This is the middle section of a small servo's housing. It holds the motor, takes its heat away and joins two covers. Datum: centre of the plan, z = 0 at the lower cover's joint, upper joint at z = 20.
- Motor: 17 mm across, axis at x = 10.1, from z = -4.8 to 15.2, glued in; 3.6 W of heat.
- Upper cover and lower cover: each has a recess of 38.5 x 18.5 to locate on, 1.3 deep below and open to 0.8 above. A 0.6 mm sealing cord lies in each joint.
- Gear carrier: a 37 x 17 plug with ribs 37.28 x 17.28 over their edges, down to z = 15.2. It rests at z = 20.8.
- Circuit board: x = -18.35 to 2.2, 16.7 wide, z = -1.2 to -0.2.
- Sensor: 11.5 square at x = -10.2, z = 10.7 to 15.2.
- Four 1.8 mm screws pass through at x = ±17.65, y = ±7.65.
- Outside: must pass a 40.5 x 20.5 opening. Splashes.
- 100,000 a year.

A 17 mm motor in a 20 mm body leaves little wall, and the wall has to conduct heat. That points to aluminium with no draft, so I extrude 6063 as a hollow section and saw it; the volume pays for the die.

The section holds everything that runs the full length: a 17.1 mm motor bore with 1.45 mm of wall on each side, a 17 mm wide bay for sensor and wires, and four 2 mm screw ports. Each port opens inward through a 1.1 mm slit, so the die forms it with a tongue and needs no separate thin core.

Milling brings bore and ports to size, and adds what changes along the length. A 38.2 x 18.2 lip at each end, 1.3 high below and 0.8 above, locates the covers with 0.15 mm a side and backs the sealing cord. A 37.2 x 17.2 pocket, 5.8 deep, grips the carrier's ribs by 0.04 a side. A shallow pocket 1.2 deep takes the board. The lip is only 0.45 mm thick at the motor's end, so it must be cut with light passes. Anodising protects it from the wet.

The model, in CadQuery:

```python
"""Middle case."""

import math
import cadquery as cq

CASE_L, CASE_W, CORNER_R = 40, 20, 1.5
MIDDLE_H = 20
LIP_L, LIP_W, LIP_R = 38.2, 18.2, 1
UPPER_LIP_H, LOWER_LIP_H = 0.8, 1.3
SCREW_PITCH_X, SCREW_PITCH_Y = 35.3, 15.3
PORT_D = 2
SCREW_PLACES = [(i * SCREW_PITCH_X / 2, j * SCREW_PITCH_Y / 2) for i in (-1, 1) for j in (-1, 1)]
OUTPUT_X = -10.2
OUTPUT_TO_CENTRE, CENTRE_TO_MOTOR = 11, 9.3
CENTRE_X = OUTPUT_X + OUTPUT_TO_CENTRE
MOTOR_X = CENTRE_X + CENTRE_TO_MOTOR
EDGE = 0.15
CAVITY_L, CAVITY_W, CAVITY_R = 37, 17, 1.6  # as extruded
MOTOR_BORE_D, PORT_WALL, PORT_SLIT_W, CUSP_X, CUSP_GAP = 17.1, 1.1, 1.1, 1, 11
POCKET_L, POCKET_W, DECK_POCKET_H, BOARD_POCKET_H, BOARD_POCKET_X = 37.2, 17.2, 5.8, 1.2, 2.8


def level(z):
    return cq.Workplane("XY", origin=(0, 0, z))


def rounded_block(length, width, radius, height, z, x=0):
    return level(z).center(x, 0).rect(length, width).extrude(height).edges("|Z").fillet(radius)


def case_profile(height, z=0):
    """The extruded section: electronics bay, motor bore and four open screw ports."""
    cavity = (
        rounded_block(CUSP_X + CAVITY_L / 2, CAVITY_W, CAVITY_R, height, z, x=(CUSP_X - CAVITY_L / 2) / 2)
        .cut(level(z).pushPoints(SCREW_PLACES).circle(PORT_D / 2 + PORT_WALL).extrude(height))
        .union(level(z).center(MOTOR_X, 0).circle(MOTOR_BORE_D / 2).extrude(height))
        .union(level(z).center(MOTOR_X / 2, 0).rect(MOTOR_X, CUSP_GAP).extrude(height))
    )
    for x, y in SCREW_PLACES:
        angle = math.degrees(math.atan2(-y, math.copysign(y, -x)))
        slit = (
            level(z)
            .rect(PORT_D + PORT_WALL, PORT_SLIT_W, centered=(False, True))
            .extrude(height)
            .rotate((0, 0, 0), (0, 0, 1), angle)
            .translate((x, y, 0))
        )
        cavity = cavity.union(level(z).center(x, y).circle(PORT_D / 2).extrude(height)).union(slit)
    return rounded_block(CASE_L, CASE_W, CORNER_R, height, z).cut(cavity)


case = case_profile(LOWER_LIP_H + MIDDLE_H + UPPER_LIP_H, z=-LOWER_LIP_H)

# a lip at each end
for z, height in ((0, -LOWER_LIP_H), (MIDDLE_H, UPPER_LIP_H)):
    case = case.cut(
        level(z).rect(CASE_L, CASE_W).extrude(height).cut(rounded_block(LIP_L, LIP_W, LIP_R, height, z))
    )
ends = case.faces("<Z or >Z").vals()
case = case.newObject([edge for end in ends for edge in end.outerWire().Edges()]).chamfer(EDGE)
case = case.cut(
    cq.Workplane(
        obj=cq.Solid.makeCone(
            MOTOR_BORE_D / 2 + EDGE, MOTOR_BORE_D / 2, EDGE, pnt=cq.Vector(MOTOR_X, 0, -LOWER_LIP_H)
        )
    )
)

# pockets for the gear carrier's plug and for the board
case = case.cut(rounded_block(POCKET_L, POCKET_W, CAVITY_R, -DECK_POCKET_H, MIDDLE_H + UPPER_LIP_H))
case = case.cut(
    rounded_block(
        BOARD_POCKET_X + POCKET_L / 2,
        POCKET_W,
        CAVITY_R,
        BOARD_POCKET_H,
        -LOWER_LIP_H,
        x=(BOARD_POCKET_X - POCKET_L / 2) / 2,
    )
)

result = case
```
